- Tray for a quadcopter's computer and cameras, on soft mounts. The 1.3 kg drone may be lifted by it, with up to 1 kg of payload: 2.3 kg in all.
- Datum: drone centre, floor z = 0, nose toward -y.
- Mainboard: 41 mm wide, y = -64 to 19.5, with a tab 25.2 mm wide back to y = 28 for the cables' sockets; underside z = 92.8; screws at x = ±17.8, y = -51, -10.5 and 5.5.
- Modem board above it: 41 mm wide, y = -66.3 to -6.8, but only 32 mm wide ahead of y = -54.5, to clear the cover's side screws; underside z = 100, on the screws at y = -51 and -10.5.
- Nose plate: 97.4 x 38 mm oval, back face y = -77.4; screws at (x, z) = (±45.5, 84.3), (±36.3, 79.1), (±36.3, 89.5) and (±8.6, 71.2).
- Stereo cameras, 6.2 mm square and 3.5 deep: (±40, -77.4, 84.3) facing forward, (±40, 29.5, 102) facing rearward. They must not shift after calibration.
- Colour camera, 8.5 mm square and 4.5 deep: (0, -77.4, 99.8), facing forward.
- Soft mounts: axes through (±38.4, -43, 85.4) and (±34, 37.3, 88.2), leaning 25° inward; necks 6.6 mm across, from 3.2 to 9.2 mm up.
- Frame fingers, 3.4 wide and 3 high, at y = -43, z = 83.5 and y = 35, z = 85.5, reaching in to x = ±18. Free travel 2 mm; static sag 0.6 mm.
- Cover above: two screws from above at (±18.2, 23.4), one from each side at y = -58.3, z = 101.2.
- Cables from behind.
- At the -x side: sockets at (y, z) = (-34.8, 96.1) and (-27, 103.1), micro-USB at (-42.5, 102.35), microSD card at (-21.8, 94.8). At the +x side: SIM card at (-27.5, 99.2).
- Dry; 300 a year.

Boards, four stereo cameras and mounts must share one rigid piece, or calibration is lost. It has openings on every side and lugs at 25°, so a mould would need many slides. At 300 a year I print it in PA12 powder.

The middle is an open-topped tray 42 mm wide inside, with pillars for the board's six screws and large windows in its floor. The nose flares into a bezel round the plate. At the rear, two stalks carry round ears for the cameras. Each stereo pocket is 6.7 mm wide and leaves 0.25 mm round the body for epoxy, which goes in through 1.2 mm ways. Powder printing holds only about ±0.3 mm, so a 6.4 mm pocket can come out at 6.1 mm and refuse the 6.2 mm camera. At 6.7 mm it comes out between 6.4 and 7 mm: the camera always goes in, and a thick epoxy fills the 0.1 to 0.4 mm a side. The flexes lie in open channels, so they need no threading.

The soft mounts sit in lugs 11.5 mm across. Under the tray hang four eyes with 2 mm walls. Their openings, 7.4 x 7.6 mm, leave the finger 2 mm all round and 0.6 mm more above it for sag. They take over when someone lifts the drone. A notch at the back lets the cables in.

The part in build123d (millimetres):

```python
"""Hull. Open-topped tray for the boards, with the nose bezel, two ears for the rear cameras, four damper lugs and four eyes."""

import math
from build123d import *

BOARD = 1.6
DAMPER_LEAN = 25
DAMPER_SEATS = [(38.4, -43, 85.4), (34, 37.3, 88.2)]
DAMPER_NECK = 6.6
DAMPER_LIP = 0.9
WAIST_H = 3.2
LUG_T = 6
LUG_D = 11.5
CATCHES, CATCH_PLAY, CATCH_SAG = [(-43, 83.5), (35, 85.5)], 2, 0.6  # y, z of each finger; more play above it, for the module's weight
FINGER, EYE_X, EYE_WALL = (3.4, 3, 18), (21, 24), 2  # width, height and x of the tip
NOSE_Y, NOSE_TOP, NOSE_BOTTOM, NOSE_RADII = -79, 106, 68, (71, 92, 5.5)  # radii of the top, the bottom and the tips
NOSE_SEAT = NOSE_Y + BOARD
NOSE_ROWS = [(-78.6, 1.3), (-74.5, 1.3), (-69.5, 0.5), (-65, -2.5)]  # y, how much larger than the nose plate
STEREO_X, STEREO_Z, COLOUR_Z = 40, 84.3, 99.8
STEREO_SCREWS = [(45.5, STEREO_Z), (36.3, STEREO_Z + 5.2), (36.3, STEREO_Z - 5.2)]
MOUNT_SCREW = (8.6, 71.2)
CAMERA, COLOUR_CAMERA = (6.2, 3.5, 6), (8.5, 4.5, 7.4)  # body width, body depth, lens diameter
CUSHION_GAP = 0.7
CAMERA_PLAY, BOND_LINE, GLUE_WAY_D = 0.2, 0.25, 1.2  # round a camera's body: loose, or bonded with epoxy before the pair is calibrated; the bond keeps 0.1 a side if a pocket prints 0.3 small
REAR_WAY_Y, REAR_WAY_Z, REAR_WAY_W = 26.9, (97.6, 100), 1.2  # open channel for each rear flex
PILOT_D, CLEAR_D = 1.5, 2.2  # for thread-forming screws 1.9
HULL_ROWS = [(-70, 29, 89.5), (-60, 26, 89.5), (-48, 25, 90.5), (-20, 25, 91), (10, 25, 91), (28, 24.8, 91), (41, 24.5, 92)]  # y, half width, underside
HULL_RIM = [(-68, 105.7), (-22, 109.2), (28, 104.3)]  # an arc: y, z
BAY_X, BAY_Y, BAY_FLOOR = 21, (-66.6, 20), 92.3
FLANK_SCOOP = (26, -10, 91.5, 60, 1.8)  # x, y, z of the hull's lower edge; radius and depth of the arch in it
TIP_RECESS, NOSE_RIB_X, CHEEK_RIB = (4, -70.5), 21.5, (3.2, 25.3, 92.3)  # diameter and floor behind each tip screw; ribs on the nose; diameter, x, z of the rib from lug to nose
LUG_FAIRING = [(-43, 25.5, 90.6, 5.5, 2.8), (-34, 24.5, 90, 5, 3.3), (-26, 23.5, 89.8, 3.8, 3.2), (-20, 22.6, 90.8, 2.2, 2.2), (-16, 22.2, 92.6, 0.6, 0.6)]  # y, x, z, half width, half height
HORN = [(30, 91.6), (30, 101.6), (41.5, 100.6, 2), (46.5, 86, 0.6), (40, 90)]  # y, z of the pointed tail inside each rear lug
HORN_FLANK, TAIL_NOTCH = [(23.5, 29), (23.5, 38), (27, 47)], [(13, BAY_Y[1] - 1), (14, BAY_Y[1] + 8), (24.7, 48)]  # x, y of its outer and its inner side
LUG_PIT = (1, 40)  # diameter of the small hole in each rear lug, and its angle from the side
EAR_Y = 29.5
EAR_Z = 102
EAR_R = 8
EAR_SCREW = 5.4
EAR_NECK = [(22, 97.6, 6, 7.6), (27, 97.8, 5.6, 6.8), (32, 99.4, 6.2, 6), (36, 101.4, 7.2, 5.8), (39, 102, 7.6, 5.6)]  # x, z, half height, depth
LID_X = 23
LID_SCREW, LID_SCREW_Z, LID_SIDE_SCREW = (18.2, 23.4), 106.4, (23, -58.3, 101.2)
MAIN_Z = 92.8
MAIN_T = 1.2
STACK_H = 6
CARRIER_T = 1
MAIN_TOP = MAIN_Z + MAIN_T
MODEM_BOARD_Z = MAIN_TOP + STACK_H
MODEM_BOARD_TOP = MODEM_BOARD_Z + CARRIER_T
SPREADER_Y = 5.5
STACK_SCREWS, SPREADER_SCREWS = [(x, y) for x in (-17.8, 17.8) for y in (-51, -10.5)], [(-17.8, SPREADER_Y), (17.8, SPREADER_Y)]
PORT_Y = -34.8
USB_Y = -42.5
SPARE_PORT_Y = -27
CARD_Y = -21.8
SIM_Y = -27.5
CARD_Z, SIM_Z, CARD_SLOT = MAIN_TOP + 0.8, MODEM_BOARD_Z - 0.8, 13.5  # middle of each card; the microSD's slot is 11 mm and a fingernail's play wide
USB, USB_X, USB_RECESS = (5, 7.5, 2.7), -20.9, (11.5, 9.2, 1)  # standard micro-B socket, its mouth; room for the largest standard plug, 10.6 x 8.5, and its floor from the mouth
USB_WINDOW, USB_WINDOW_Z = (10.5, 3.5), 102.7  # its sill leaves a web of 0.95 over the window below


def outline(points, plane=Plane.XY):
    """A face through corners (u, v) or (u, v, radius), facing along the plane's normal."""
    if sum(a[0] * b[1] - b[0] * a[1] for a, b in zip(points, [*points[1:], points[0]])) < 0:
        points = points[::-1]
    with BuildSketch(plane) as sketch:
        Polygon(*[p[:2] for p in points], align=None)
        for u, v, radius in (p for p in points if len(p) == 3):
            fillet(sketch.vertices().sort_by_distance((u, v, 0))[0], radius)
    return sketch.sketch


def symmetric(half):
    return [*half, *[(-p[0], *p[1:]) for p in reversed(half) if p[0]]]


def polar(radius, degrees):
    return radius * math.cos(math.radians(degrees)), radius * math.sin(math.radians(degrees))


def across(y):
    """The plane across the drone at y, with u = x and v = z, facing forward."""
    return Plane.XZ.offset(-y)


def rod(d, z0, z1, mode=Mode.ADD):
    """A cylinder along z at each of the current locations."""
    with Locations((0, 0, (z0 + z1) / 2)):
        Cylinder(d / 2, abs(z1 - z0), mode=mode)


def block(x0, x1, y0, y1, z0, z1, mode=Mode.ADD):
    with Locations(((x0 + x1) / 2, (y0 + y1) / 2, (z0 + z1) / 2)):
        Box(abs(x1 - x0), abs(y1 - y0), abs(z1 - z0), mode=mode)


def damper_place(seat, side=1):
    return Pos(side * seat[0], seat[1], seat[2]) * Rot(0, -side * DAMPER_LEAN, 0)


def facing(x, y, z, way):
    """A place whose z points along way."""
    return Plane((x, y, z), z_dir=way).location


FORWARD = (0, -1, 0)
REARWARD = (0, 1, 0)


def oval(grow, plane):
    """The nose plate's outline, larger all round by grow."""
    top, bottom, tip = NOSE_RADII
    with BuildSketch(plane) as sketch:
        with Locations((0, NOSE_TOP - top)):
            Circle(top + grow)
        with Locations((0, NOSE_BOTTOM + bottom)):
            Circle(bottom + grow, mode=Mode.INTERSECT)
        fillet(sketch.vertices(), tip + grow)
    return sketch.sketch


def above_rim():
    """Seen from the side: all that lies above the seam between hull and lid."""
    first, _, last = HULL_RIM
    with BuildSketch(Plane.YZ) as sketch:
        with BuildLine():
            ThreePointArc(*HULL_RIM)
            Polyline(last, (last[0] + 2, last[1] - 0.4), (last[0] + 14, last[1] - 7.5), (last[0] + 14, 125), (first[0], 125), first)
        make_face()
    return sketch.sketch


def camera_pocket(camera, play=CAMERA_PLAY):
    """At each of the current locations: room behind z = 0 for a camera's body and its cushion."""
    half = camera[0] / 2 + play
    block(-half, half, -half, half, -camera[1] - CUSHION_GAP, 0, Mode.SUBTRACT)


def nail_scoop(radius, x, y, z):
    """A dish in the hull's side, with its floor at x."""
    with Locations((x + math.copysign(radius, x), y, z)):
        Sphere(radius, mode=Mode.SUBTRACT)


def ear_neck(x, z, high, deep):
    """A section of the stalk between the hull and an ear: round in front, flat behind."""
    with BuildSketch(Plane.YZ.offset(x)) as section:
        with BuildLine():
            back = EAR_Y - 0.2
            Polyline((back - 2, z - high), (back, z - high), (back, z + high), (back - 2, z + high))
            ThreePointArc((back - 2, z + high), (back - deep, z), (back - 2, z - high))
        make_face()
    return section.sketch


def fairing_section(y, x, z, half_width, half_height):
    with BuildSketch(across(y)) as section:
        with Locations((x, z)):
            Ellipse(half_width, half_height)
    return section.sketch


def catch_eye(y, z, wall):
    """Seen from the side: the window round a finger of the frame, or with a wall the loop that hangs from the hull."""
    half, reach = FINGER[0] / 2 + CATCH_PLAY + wall, FINGER[1] / 2 + CATCH_PLAY
    top = BAY_FLOOR if wall else z + reach + CATCH_SAG
    return outline([(y + u, v, 0.8 + wall / 2) for u, v in ((-half, z - reach - wall), (half, z - reach - wall), (half, top), (-half, top))], Plane.YZ)


with BuildPart() as waist:
    loft([outline(symmetric([(half - 1, under, 3.5), (half + 0.3, 99, 12), (LID_X + 0.2, 110)]), across(y)) for y, half, under in HULL_ROWS])
    extrude(above_rim(), amount=40, both=True, mode=Mode.SUBTRACT)
    block(-40, 40, -72, HULL_RIM[0][0], HULL_RIM[0][1], 115, Mode.SUBTRACT)
    x, y, z, radius, depth = FLANK_SCOOP
    with Locations([Pos(side * x, y, z) * Rot(0, side * 20, 0) * Pos(side * (radius - depth - 1.2), 0, 0) for side in (-1, 1)]):
        Cylinder(radius, 24, mode=Mode.SUBTRACT)
with BuildPart() as nose_ribs:
    loft([oval(grow + 0.5, across(y)) for y, grow in NOSE_ROWS])
    with BuildSketch(Plane.XY.offset(STEREO_Z)):
        with Locations((0, NOSE_ROWS[2][0] - 2)), GridLocations(2 * NOSE_RIB_X, 0, 2, 1):
            SlotOverall(9, 1.4, rotation=90)
    extrude(amount=30, mode=Mode.INTERSECT)
with BuildPart() as nose:
    loft([oval(grow, across(y)) for y, grow in NOSE_ROWS])
    add(nose_ribs.part)
    extrude(above_rim(), amount=40, both=True, mode=Mode.SUBTRACT)
with BuildPart() as tub:
    loft([oval(grow, across(y)) for y, grow in ((NOSE_Y, -1), (-71, -1.2), (-66.6, -3.4))], ruled=True)
    block(-33.5, 33.5, -80, -60, 60, 110, Mode.INTERSECT)
    block(-6, 6, NOSE_Y, -71, COLOUR_Z - 6, 110, Mode.SUBTRACT)
    with Locations([facing(side * MOUNT_SCREW[0], NOSE_Y, MOUNT_SCREW[1], REARWARD) for side in (-1, 1)]):
        rod(5.4, 0, 14, Mode.SUBTRACT)
with BuildPart() as ear:
    with BuildSketch():
        with Locations((0, EAR_Y - 2)):
            Ellipse(EAR_R, 4.5)
        add(outline([(0, 0), (EAR_R, 0), (EAR_R, EAR_Y - 2), (0, EAR_Y - 2)]), mode=Mode.INTERSECT)
        add(outline([(0, EAR_Y - 2), (EAR_R, EAR_Y - 2), (EAR_R, EAR_Y), (0, EAR_Y)]))
    revolve(axis=Axis.Y)
with BuildPart() as horns:
    extrude(outline(HORN, Plane.YZ), amount=30, both=True)
    extrude(outline(symmetric(HORN_FLANK)), amount=110, mode=Mode.INTERSECT)
with BuildPart() as eyes:
    for at in CATCHES:
        extrude(catch_eye(*at, EYE_WALL), amount=(EYE_X[1] - EYE_X[0]) / 2, both=True)
with BuildPart() as windows:
    for at in CATCHES:
        extrude(catch_eye(*at, 0), amount=EYE_X[1] - EYE_X[0], both=True)
with BuildPart() as hull:
    add([waist.part, nose.part, horns.part])
    for side in (-1, 1):
        with Locations((side * STEREO_X, 0, EAR_Z)):
            add(ear.part)
        loft([ear_neck(side * x, z, high, deep) for x, z, high, deep in EAR_NECK])
        with Locations(facing(side * CHEEK_RIB[1], 0, CHEEK_RIB[2], REARWARD)):
            rod(CHEEK_RIB[0], NOSE_ROWS[2][0], DAMPER_SEATS[0][1])
        loft([fairing_section(y, side * x, *rest) for y, x, *rest in LUG_FAIRING])
        for seat in DAMPER_SEATS:
            x, y, z = seat
            with Locations(damper_place(seat, side)):
                rod(LUG_D, WAIST_H, WAIST_H + LUG_T)
            extrude(outline([(side * u, v) for u, v in ((22, 92), (x - 7, z + 1.6), (x - 4, z + 4), (x - 8, z + 6.8), (22, z + 10))], across(y)), amount=4, both=True)
            with Locations(damper_place(seat, side)):
                rod(DAMPER_NECK, WAIST_H, WAIST_H + LUG_T, Mode.SUBTRACT)
                rod(DAMPER_NECK + 2 * DAMPER_LIP + 0.6, WAIST_H + LUG_T, WAIST_H + LUG_T + 3, Mode.SUBTRACT)
        with Locations(damper_place(DAMPER_SEATS[1], side) * facing(0, 0, WAIST_H + LUG_T / 2, (*polar(1, 90 - side * (90 - LUG_PIT[1])), 0))):
            rod(LUG_PIT[0], LUG_D / 2 - 1, LUG_D / 2 + 1, Mode.SUBTRACT)
    # the bay, its open floor and the notch behind it
    block(-BAY_X, BAY_X, *BAY_Y, BAY_FLOOR, 115, Mode.SUBTRACT)
    block(-BAY_X, BAY_X, -71, BAY_Y[0], BAY_FLOOR, 103, Mode.SUBTRACT)
    extrude(outline(symmetric(TAIL_NOTCH), Plane.XY.offset(85)), amount=30, mode=Mode.SUBTRACT)
    with BuildSketch(Plane.XY.offset(85)):
        with Locations((0, -32), (0, 8)):
            RectangleRounded(27, 36, 3)
    extrude(amount=10, mode=Mode.SUBTRACT)
    # the eyes of the catches, and the bosses of the boards
    with GridLocations(sum(EYE_X), 0, 2, 1):
        add(eyes.part)
        add(windows.part, mode=Mode.SUBTRACT)
    with Locations(*STACK_SCREWS, *SPREADER_SCREWS):
        rod(5, MAIN_Z - 4.6, MAIN_Z)
        rod(PILOT_D, MAIN_Z - 4.6, MAIN_Z, Mode.SUBTRACT)
    # the nose
    add(tub.part, mode=Mode.SUBTRACT)
    extrude(oval(0.3, across(NOSE_SEAT)), amount=3, mode=Mode.SUBTRACT)
    with Locations(facing(0, NOSE_SEAT, COLOUR_Z, FORWARD)):
        camera_pocket(COLOUR_CAMERA)
    block(-3.5, 3.5, NOSE_SEAT, -70, COLOUR_Z - 7, COLOUR_Z - 2, Mode.SUBTRACT)  # the flexes are laid into open ways, not threaded
    for side in (-1, 1):
        with Locations(facing(side * STEREO_X, NOSE_SEAT, STEREO_Z, FORWARD), facing(side * STEREO_X, EAR_Y, EAR_Z, REARWARD)):
            camera_pocket(CAMERA, BOND_LINE)
        with Locations([facing(side * STEREO_X, y, z + dz * CAMERA[0] / 2, way) for y, z, way in ((NOSE_SEAT, STEREO_Z, FORWARD), (EAR_Y, EAR_Z, REARWARD)) for dz in (-1, 1)]):
            rod(GLUE_WAY_D, -CAMERA[1], 0, Mode.SUBTRACT)
        block(side * 30, side * STEREO_X, NOSE_SEAT, NOSE_SEAT + CAMERA[1], STEREO_Z - 2.5, STEREO_Z + 2.5, Mode.SUBTRACT)
        front, back = REAR_WAY_Y - REAR_WAY_W / 2, REAR_WAY_Y + REAR_WAY_W / 2
        block(side * 12, side * (LID_X + 4.5), front, back, REAR_WAY_Z[0], 115, Mode.SUBTRACT)  # open upward, under the lid
        block(side * (LID_X + 1.6), side * STEREO_X, front, EAR_Y, *REAR_WAY_Z, Mode.SUBTRACT)  # open rearward, along the stalk
        block(side * (LID_X + 1.6), side * (LID_X + 4.5), front, EAR_Y, REAR_WAY_Z[0], 115, Mode.SUBTRACT)
        with Locations(facing(side * STEREO_SCREWS[0][0], 0, STEREO_Z, REARWARD)):
            rod(TIP_RECESS[0], TIP_RECESS[1], NOSE_ROWS[-1][0], Mode.SUBTRACT)
        with Locations([facing(side * x, NOSE_SEAT, z, REARWARD) for x, z in (*STEREO_SCREWS, MOUNT_SCREW)]):
            rod(PILOT_D, 0, 5.6, Mode.SUBTRACT)
        with Locations([facing(side * STEREO_X + dx, EAR_Y, EAR_Z, FORWARD) for dx in (-EAR_SCREW, EAR_SCREW)]):
            rod(PILOT_D, 0, EAR_R, Mode.SUBTRACT)
        with Locations((side * LID_SCREW[0], LID_SCREW[1])):
            rod(PILOT_D, LID_SCREW_Z - 7, 110, Mode.SUBTRACT)
        with Locations(facing(side * LID_SIDE_SCREW[0], *LID_SIDE_SCREW[1:], (side, 0, 0))):
            rod(6, -2, 3.4)
            rod(4, 0, 5, Mode.SUBTRACT)
            rod(CLEAR_D, -4, 0, Mode.SUBTRACT)
    # ports, card slots and vents through both sides
    with BuildSketch(Plane.YZ):
        with Locations((SPARE_PORT_Y + 0.5, 103.2)):
            RectangleRounded(18.5, 4.6, 1)
        with Locations((USB_Y, USB_WINDOW_Z)):
            RectangleRounded(*USB_WINDOW, 1)
        add(outline([(y, z, 1) for y, z in ((PORT_Y - 6, MAIN_TOP - 0.2), (CARD_Y + CARD_SLOT / 2, MAIN_TOP - 0.2), (CARD_Y + CARD_SLOT / 2, MODEM_BOARD_Z), (PORT_Y - 6, MODEM_BOARD_Z))]))
        with Locations((-61, 95.3)):
            SlotOverall(12, 2.4)
        for y in (-7, 3.4):
            add(outline([(y - 3.4, 103.8, 0.8), (y - 2.4, 97.6, 0.8), (y + 2.4, 97.6, 0.8), (y + 3.4, 103.8, 0.8)]))
    extrude(amount=30, both=True, mode=Mode.SUBTRACT)
    with BuildSketch(Plane.YZ.offset(USB_X - USB_RECESS[2])):  # lets a USB plug's body come up to its socket
        with Locations((USB_Y, MODEM_BOARD_TOP + USB[2] / 2)):
            RectangleRounded(*USB_RECESS[:2], 1)
    extrude(amount=-5, mode=Mode.SUBTRACT)
    nail_scoop(6, -BAY_X - 1, CARD_Y, CARD_Z)
    nail_scoop(7.5, BAY_X + 0.8, SIM_Y, SIM_Z)

result = hull.part
```
